The sheet steel plug housing at the back of a robot's base has a hand opening in each side, for fitting cables. Each opening needs a cover.

Coordinates on the housing's side, in mm (forward, up, both turned 21° with the housing's slanted rear), from its lower rear screw:
- Screws, M6, which also hold the housing's floor and lid: (0, 0), (149.4, 57.3), (115.4, 301.9) and (5.5, 280.5). The floor is bolted to the robot's base, and the lower two screws on each side are all that carries the housing on it.
- Opening: from (21.1, 85.6) to (116.1, 235.6), corners R20.

The two sides have the same pattern, seen from the same side of the robot. The housing keeps out hands and knocks. It need not be watertight, since the plugs behind it are sealed themselves. Covers come off for service, and hands meet their edges. 800 a year.

The four M6 screws already stand around the opening, so the cover lies under their heads and needs no fasteners of its own. Taking it off frees screws of floor and lid too, which is acceptable as service opens the housing anyway, but only on one side at a time. The other side's screws then carry the housing; with both covers off it would drop, with its plugs, on the fitter's hands.

The outline is a belt round the four holes with 12 mm radii. This supports each head all round and overlaps the opening by about 23 mm at the tightest place.

It is a flat 3 mm plate of S235 with 6.6 mm holes. With no bends or pressed nuts, the same piece fits both sides; it is only laid on with its other face outward. Laser cutting needs no tool at 800 a year. The edges are brushed and the plate is powder-coated.

The part in build123d (millimetres):

```python
"""Housing cover, drawn in the housing's own coordinates: x is up and y forward, and the lower rear screw is at (34.4, 33.9)."""

import math
from types import SimpleNamespace as Sizes
from build123d import *

X, Y, Z = Vector(1, 0, 0), Vector(0, 1, 0), Vector(0, 0, 1)
STOCK = 3  # on cast faces that are machined
LEAD = 0.8  # lead-in chamfer
REAMING = 0.5  # what a reamer takes off the diameter
PRESS = 0.03  # on the radius of a pressed shaft
TOOLING = 8.5  # holes through which castings are screwed down for milling
PITCH = {3: 0.5, 4: 0.7, 5: 0.8, 6: 1, 8: 1.25, 10: 1.5, 12: 1.75, 16: 2, 20: 2.5}
CLEARANCE = {3: 3.4, 4: 4.5, 5: 5.5, 6: 6.6, 8: 9, 10: 11, 12: 13.5, 16: 17.5, 20: 22, 24: 25}
CLINCH = {4: (5.4, 7.9, 2), 6: (8.7, 11, 4)}  # self-clinching nuts: hole, body, height


def evenly(count, first=0):
    return [first + 360 * k / count for k in range(count)]


def grouped(count, first, spread):
    return [middle + step for middle in evenly(count, first) for step in spread]


RV1 = Sizes(carrier=165, bore=56, race=186, circle=176, pin=5.5, pins=52, throw=2.2, cam=32, body=238, rim=238, spigot=198, face_ring=76,
            gap=9, flange=38, disc=20, ball=18, length=118, rim_z=(63, 113), top=123, module=2, sun=64, planet=44, face=16,
            case_screw=16, case_circle=219, case_angles=evenly(18, 10), screw=16, screw_circle=140, angles=grouped(3, 60, (-40, -24, -8, 8, 24, 40)),
            wheel=149, pinion=25, wheel_module=2, wheel_face=20, hub=60, hub_race=75, hub_width=16, tube=50)
RV1_FACE = 234
FOOT, FOOT_HEIGHT, ANCHOR, ANCHOR_STEP = 415, 35, 330, 44
NECK_TOP, LEDGE_Z, POCKET_Z, SUMP_Z, DRAIN_FALL = 240, 33, 96, 231, 5
STOP_RADIUS, STOP_DECK, STOP_ROD_Z, STOP_ROD, STOP_GAP, STOP_EAR, EAR_TOP = 285, 168, 202, 20, 146, 30, 234
GAUGE_REACH = 48
NOTCH = 2
GAUGE1_Z = 224
SHEET = 3
PLATE = 4
HOUSING_HALF, HOUSING_REAR, HOUSING_LEAN = 188, -573, 21
TRUNK = Sizes(bore=15, ring=22, height=30, span=32, foot=8, width=30)  # clamps of the cables that enter the base


def polar(r, angle, u=0, v=0):
    return u + r * math.cos(math.radians(angle)), v + r * math.sin(math.radians(angle))


def facing(at, out, across=None):
    """The place at a point whose z looks along out."""
    out = Vector(out).normalized()
    across = Vector(across or (Y if abs(out.X) > 0.7 else X))
    return Plane(Vector(at), across - out * across.dot(out), out).location


def spots(place, points):
    """Points of a place, in the frame that holds the place."""
    return [(place * Pos(*p)).position for p in points]


def way(place, direction):
    return (place * Pos(*direction)).position - place.position


def ring(place, r, angles, z=0):
    return spots(place, [(*polar(r, a), z) for a in angles])


def belt(circles):
    """The face inside a belt round circles (u, v, r); a negative r is a hollow."""
    if len(circles) == 1:
        return Face(Wire.make_circle(circles[0][2], Plane((*circles[0][:2], 0))))
    if sum(a[0] * b[1] - a[1] * b[0] for a, b in zip(circles, circles[1:] + circles[:1])) < 0:
        circles = circles[::-1]
    pairs = list(zip(circles, circles[1:] + circles[:1]))
    normals = [math.degrees(math.atan2(b[1] - a[1], b[0] - a[0]) - math.acos((a[2] - b[2]) / math.dist(a[:2], b[:2]))) for a, b in pairs]
    edges = []
    for k, ((u, v, r), after) in enumerate(pairs):
        start, end = normals[k - 1], normals[k]
        turn = (end - start) % 360 - (360 if r < 0 else 0)
        edges.append(Edge.make_three_point_arc(*(polar(r, a, u, v) for a in (start, start + turn / 2, end))))
        edges.append(Edge.make_line(polar(r, end, u, v), polar(after[2], end, *after[:2])))
    return Face(Wire(edges))


def oblong(u0, u1, v0, v1, r):
    """The corner circles of a rounded rectangle."""
    return [(u0 + r, v0 + r, r), (u1 - r, v0 + r, r), (u1 - r, v1 - r, r), (u0 + r, v1 - r, r)]


def pad(place, circles, height, draft=0, edge=0):
    """A block on a belt outline, drafted, with its far edge rounded."""
    outline = belt(circles)
    with BuildPart() as block:
        extrude(outline, height, dir=Z, taper=draft)
        if edge:
            fillet(block.faces().sort_by(Axis.Z)[-1].edges(), edge)
    return block.part.moved(place)


def pad_z(circles, z0, z1, draft=0, edge=0):
    """A pad on circles (x, y, r) that grows from z0 to z1."""
    s = math.copysign(1, z1 - z0)
    return pad(facing((0, 0, z0), Z * s), [(x, y * s, r) for x, y, r in circles], abs(z1 - z0), draft, edge)


def turned(profile):
    """A solid of revolution about z, through corners (r, z)."""
    corners = [p for k, p in enumerate(profile) if p != profile[k - 1]]
    with BuildPart() as body:
        with BuildSketch(Plane.XZ):
            with BuildLine():
                Polyline(*corners, close=True)
            make_face()
        revolve(axis=Axis.Z)
    return body.part


def seat(at, out, r, height, cored=0, mouth=0):
    """A milled round face or bore: the middle of its floor, and the height of metal above it.
    cored: the radius that is open before; mouth: the height of a fitting bore's lead-in."""
    return Sizes(kind="seat", at=Vector(at), out=out, r=r, height=height, cored=cored, mouth=mouth)


def flat(place, circles, height):
    """A milled face inside a belt outline on a place."""
    return Sizes(kind="flat", place=place, out=way(place, Z), circles=circles, height=height)


def drilled(points, out, d, depth, reamed=False):
    return Sizes(kind="hole", points=[Vector(p) for p in points], out=Vector(out), d=d, depth=depth, tap=0, nut=0, reamed=reamed)


def tapped(points, out, size, length, pitch=None, depth=None):
    pitch = pitch or PITCH[size]
    holes = drilled(points, out, round(size - pitch + 0.01, 1), depth or length + 3 * pitch)
    holes.tap, holes.pitch, holes.length = size, pitch, length
    return holes


def cutters(feature):
    """The solids that a seat, a flat, a notch or a set of holes takes away."""
    f = feature
    if f.kind == "notch":
        vee = Face(Wire.make_polygon([(-f.length / 2, y, abs(y) - NOTCH) for y in (0, NOTCH + 1, -NOTCH - 1)]))
        return [Solid.extrude(vee, X * f.length).moved(f.place)]
    if f.kind == "flat":
        return [pad(f.place, f.circles, f.height)]
    if f.kind == "seat":
        wall = [(f.r, f.mouth - LEAD), (f.r + LEAD, f.mouth), (f.r + LEAD, f.height)] if f.mouth else [(f.r, f.height)]
        return [turned([(0, 0), (f.r, 0), *wall, (0, f.height)]).moved(facing(f.at, f.out))]
    r, drill_d = f.d / 2, f.d - REAMING * f.reamed
    mouth = [(r, -f.length), (f.tap / 2, -f.length), (f.tap / 2, 0.5)] if f.tap else [(r, 0.5)]
    drill = turned([(0, -f.depth - 0.3 * drill_d), (drill_d / 2, -f.depth), (r, -f.depth), *mouth, (0, 0.5)])
    return [drill.moved(facing(p, f.out)) for p in f.points]


def listed(features):
    return [one for feature in vars(features).values() for one in (feature if isinstance(feature, list) else [feature])]


def machine(features):
    """Cuts named features from the part that is being built."""
    add([cutter for feature in listed(features) for cutter in cutters(feature)], mode=Mode.SUBTRACT, clean=False)


RV1_AT = Pos(0, 0, RV1_FACE)
ANCHORS = [(sx * (ANCHOR + k * ANCHOR_STEP), sy * (ANCHOR - k * ANCHOR_STEP)) for sx in (1, -1) for sy in (1, -1) for k in (-1, 0, 1)]
FOOT_OUTLINE = [(FOOT - 25, 225, 25), (FOOT - 25, 288, 25), (288, FOOT - 25, 25), (225, FOOT - 25, 25), (215, 345, 20), (310, 205, 20)]
TUBE_FLOOR = 208
RIB_Y = 190
RIB_Z = 40
BASE_CUTS = Sizes(
    soles=[flat(facing((0, 0, 0), -Z), [(sx * x, sy * y, r + 12) for x, y, r in FOOT_OUTLINE], STOCK + 1) for sx in (1, -1) for sy in (1, -1)],
    screw_face=seat((0, 0, 194), -Z, RV1.screw_circle + 16, 4, RV1.screw_circle - 18),
    neck=seat((0, 0, NECK_TOP), Z, 192, STOCK + 1, 155),
    register=seat((0, 0, RV1_FACE), Z, RV1.carrier, 10, 38, NECK_TOP - RV1_FACE),
    tube_seat=seat((0, 0, TUBE_FLOOR), Z, RV1.tube - 2 * PRESS, 24, 38, SUMP_Z - TUBE_FLOOR),
    sump=seat((0, 0, SUMP_Z), Z, 70, 4, 38),  # gear oil drains from here to a plug in the base
    sump_hole=drilled([(63, 0, SUMP_Z)], Z, 10, 12),
    drain=tapped([(198, 0, 206)], X.rotate(Axis.Y, DRAIN_FALL), 18, 17, 1.5, 138),
    washers=[seat((x, y, FOOT_HEIGHT - 2), Z, 23, 3) for x, y in ANCHORS],
    ledge=flat(Pos(0, 0, LEDGE_Z), oblong(-500, -342, -190, 190, 40), 8),
    deck=flat(Pos(0, 0, STOP_DECK), oblong(-346, -242, -STOP_GAP, STOP_GAP, 10), EAR_TOP - STOP_DECK + 2),
    deck_tooling=drilled(ring(RV1_AT, 96, evenly(4, 45), STOCK), Z, TOOLING, 42),
    foot_tooling=drilled([(sx * 385, sy * 232, FOOT_HEIGHT) for sx in (1, -1) for sy in (1, -1)], Z, TOOLING, 40),
    anchors=drilled([(x, y, FOOT_HEIGHT - 2) for x, y in ANCHORS], Z, CLEARANCE[24], FOOT_HEIGHT),
    jacking=tapped([(320, s * 361, FOOT_HEIGHT) for s in (1, -1)], Z, 12, FOOT_HEIGHT + 4),
    carrier=drilled(ring(RV1_AT, RV1.screw_circle, RV1.angles), Z, CLEARANCE[RV1.screw], 42),
    floor=tapped([(-384, y, LEDGE_Z) for y in (-120, -70, 70, 120)], Z, 6, 14, depth=23),
    holder=tapped([(-362, y, LEDGE_Z) for y in (-TRUNK.span, TRUNK.span)], Z, 6, 14, depth=23),
    guard=tapped([(244, y, POCKET_Z) for y in (-36, 36)], Z, 6, 12, depth=20),
    tray=tapped([(x, s * RIB_Y, RIB_Z) for x in (-170, 130) for s in (1, -1)], -Z, 6, 12),
    earth=tapped([(-364, y, LEDGE_Z) for y in (-95, 95)], Z, 6, 14, depth=23),
    rod=[drilled([(-STOP_RADIUS, s * (STOP_GAP + STOP_EAR), STOP_ROD_Z)], Y * s, 2 * STOP_ROD, STOP_EAR + 2) for s in (1, -1)],
    gauge=tapped([(0, RV1.rim + GAUGE_REACH, GAUGE1_Z)], Y, 12, 15, 1, GAUGE_REACH),
    rod_lock=tapped([(-STOP_RADIUS, STOP_GAP + STOP_EAR / 2, EAR_TOP)], Z, 8, 20, depth=25),
)


def sheet(path, y0, y1, thickness=PLATE, **holes):
    return Sizes(path=path, y0=y0, y1=y1, t=thickness, holes=Sizes(**holes))


def punched(points, out, size, thickness=PLATE):
    return drilled(points, out, CLEARANCE[size], thickness + 1)


def threaded(points, out, size, thickness=PLATE):
    """Holes with a self-clinching nut in their far end."""
    holes = drilled(points, out, CLINCH[size][0], thickness + 1)
    holes.nut = size
    return holes


def cut_plate(circles, thickness, holes):
    with BuildPart() as plate:
        add(pad_z(circles, 0, thickness))
        machine(holes)
    return plate.part


HOUSING_AT = Pos(HOUSING_REAR, 0, LEDGE_Z) * Rot(0, HOUSING_LEAN, 0) * facing((0, 0, 0), X, Y)  # z looks in through the slanted plate
HOUSING_SLANT, LID_LENGTH, FLOOR_LENGTH, TRAY_SCREW = 330, 160, 208, 20
FLOOR_AT = facing((-345, 0, LEDGE_Z), Z, Y)
LID_AT = Pos(spots(HOUSING_AT, [(0, HOUSING_SLANT, 12)])[0]) * Rot(0, 10, 0) * facing((0, 0, 0), -Z, Y)
EARTH_STUD = facing((-110, 70, 0), -Z)
PLATE_WINDOW, PLATE_SCREWS = oblong(-55, 55, 24, 312, 10), [(x, y) for x in (-71, 71) for y in (32, 168, 304)]  # the whole cable set passes this window


def tray(length, **holes):
    inner = HOUSING_HALF - SHEET
    sides = [threaded([(s * inner, y, TRAY_SCREW) for y in (24, length - 24)], X * s, 6, SHEET) for s in (1, -1)]
    return sheet([(-inner, 32), (-inner, 0), (inner, 0), (inner, 32)], 0, length, SHEET, sides=sides, **holes)


FLOOR = tray(FLOOR_LENGTH, ledge=punched(spots(FLOOR_AT.inverse(), BASE_CUTS.floor.points + BASE_CUTS.holder.points + BASE_CUTS.earth.points), -Z, 6, SHEET))
LID = tray(LID_LENGTH)
HOUSING = sheet([(-HOUSING_HALF, 260), (-HOUSING_HALF, 0), (HOUSING_HALF, 0), (HOUSING_HALF, 260)], 0, 380, SHEET,
                sides=[punched([p + X * s * SHEET for at, part in ((FLOOR_AT, FLOOR), (LID_AT, LID)) for p in spots(HOUSING_AT.inverse() * at, part.holes.sides[k].points)], X * s, 6, SHEET)
                       for k, s in enumerate((1, -1))],
                window=flat(Pos(0, 0, -1), PLATE_WINDOW, SHEET + 2),
                plate=threaded(PLATE_SCREWS, -Z, 6, SHEET),
                earth=punched([EARTH_STUD.position], -Z, 8, SHEET))
COVER_SCREWS = [(p.Y, p.Z) for p in HOUSING.holes.sides[0].points]  # a cover on each side lies under the screws of floor and lid
HOUSING_COVER = ([(*p, 12) for p in COVER_SCREWS], SHEET, Sizes(screws=punched(COVER_SCREWS, -Z, 6, SHEET)))

result = cut_plate(*HOUSING_COVER)
```
